Inside a tinted dome, this piece pans a small camera ball and lets it tilt up by 75°. Datum: the pan axis at the upper face of its bearing, 25 x 37 x 7.

From below comes the pan motor's 5 mm shaft, ending 4 below the datum, with two flats 3 apart on its last 6 mm. The tilt axis is 51 above. The ball has 39 mm radius and is 50 wide. The tilt motor's face is 30.5 to port, with a 9 mm boss and two M3 screws 35 apart, 8 below the axis. A 4 mm pivot holds the other side.

Pegs of 4 mm on the ball, 21 from the tilt axis, one straight ahead and one 105° up from it, must meet stops at level and at 75°. A housing rib aft, 2.5° wide, 22 to 33 from the pan axis and level with the datum, must end the pan after 355°. Ball and camera weigh 0.21 kg. The dome's inner radius is 69, centred 30 up. 100 a year.

Loads are tiny, so shape rules: bearing journal, motor seat, pivot and the stops of both axes in one light piece. Sintered PA12 gives them all together. Only the journal needs accuracy, so it is sintered with stock and milled to 24.8 mm, which leaves 0.1 mm for adhesive in the bearing. A 28 mm shoulder rests on the inner ring.

A disc of 72 mm, 4 thick, carries two cheeks. They start 26 mm from the middle, 1 mm clear of the ball, and are 4.5 thick, so the port one ends at the motor's face. Its two 4 mm holes take heat-set M3 inserts, 4 long, for the motor's screws.

The cheeks' slanted edges are the tilt stops. The forward peg rests on one when the camera is level, and the upper peg comes down on the other at 75°.

Under the disc a tab 2.5° wide reaches 3 mm below the datum, between 25 and 33 mm from the axis. Rib and tab together take 5°, which leaves the 355°. A socket with two flats fits the pan shaft.

The model, in CadQuery:

```python
"""Camera yoke: x ahead, y to port, z up. The brief's datum lies on the z axis at z = 361."""

import math

import cadquery as cq

SIDES = (1, -1)
GLUE = 0.1

CUP_Z = 347
PAN_BEARING, PAN_BEARING_Z, PLATFORM_Z, PLATFORM_R = (25, 37, 7), 354, (363, 367), 36  # 6805
TILT_Z = 412
CHEEK_Y = (26, 30.5)
CHEEK_EDGE = ((24, -6), (8, 11))  # the slanted edge of a cheek, from the tilt axis
PAN = 177.5
PAN_STOP_R = (22, 25, 33)
STEPPER_OFFSET = 8
STEPPER_EARS = 17.5


def turned(outside):
    """A solid body of revolution about Z from its outer outline, as (diameter, z) with z rising."""
    points = [(0, outside[0][1]), *((d / 2, z) for d, z in outside), (0, outside[-1][1])]
    return cq.Workplane("XZ").polyline(points).close().revolve(360, (0, 0), (0, 1))


def stepper_socket(z0, z1):
    """The hole for a stepper's shaft with its two flats."""
    flats = cq.Workplane("XY", origin=(0, 0, z0)).rect(3.1, 6).extrude(z1 - z0)
    return cq.Workplane("XY", origin=(0, 0, z0)).circle(2.55).extrude(z1 - z0).intersect(flats)


def pan_stop(inner, z0, z1):
    """The housing's rib and the yoke's tab each fill half of the angle that the pan leaves free."""
    half = math.radians((180 - PAN) / 2)
    outer = PAN_STOP_R[2]
    c, s = math.cos(half), math.sin(half)
    return (
        cq.Workplane("XY", origin=(0, 0, z0))
        .moveTo(inner * c, -inner * s)
        .lineTo(outer * c, -outer * s)
        .threePointArc((outer, 0), (outer * c, outer * s))
        .lineTo(inner * c, inner * s)
        .threePointArc((inner, 0), (inner * c, -inner * s))
        .close()
        .extrude(z1 - z0)
    )


stock = 0

(z0, z1), (y0, y1) = PLATFORM_Z, CHEEK_Y
d, top = PAN_BEARING[0] - 2 * (GLUE - stock), PAN_BEARING_Z + PAN_BEARING[2]
yoke = turned([(PAN_BEARING[0] - 1.2, CUP_Z + 4.5), (d, CUP_Z + 5), (d, top), (28, top), (28, z0), (2 * PLATFORM_R, z0), (2 * PLATFORM_R, z1)])

forward = [(16, z0), *((x, TILT_Z + z) for x, z in CHEEK_EDGE)]
cheek = (
    cq.Workplane("XZ", origin=(0, y1, 0))
    .polyline([*forward, *((-x, z) for x, z in forward[::-1])])
    .close()
    .extrude(y1 - y0)
    .edges("|Y")
    .edges("not <Z")
    .fillet(6)
)
yoke = yoke.union(cheek).union(cheek.mirror("XZ"))
yoke = yoke.union(pan_stop(PAN_STOP_R[1], top - 3, z0))

tilt_motor_holes = (
    cq.Workplane("XZ", origin=(0, y1, TILT_Z))
    .circle(9.6 / 2)
    .pushPoints([(s * STEPPER_EARS, -STEPPER_OFFSET) for s in SIDES])
    .circle(4 / 2)
    .extrude(y1 - y0)
)
pivot_hole = cq.Workplane("XZ", origin=(0, -y0, TILT_Z)).circle(4.2 / 2).extrude(y1 - y0)
yoke = yoke.cut(tilt_motor_holes).cut(pivot_hole)
yoke = yoke.cut(stepper_socket(CUP_Z + 4, CUP_Z + 11))

result = yoke
```
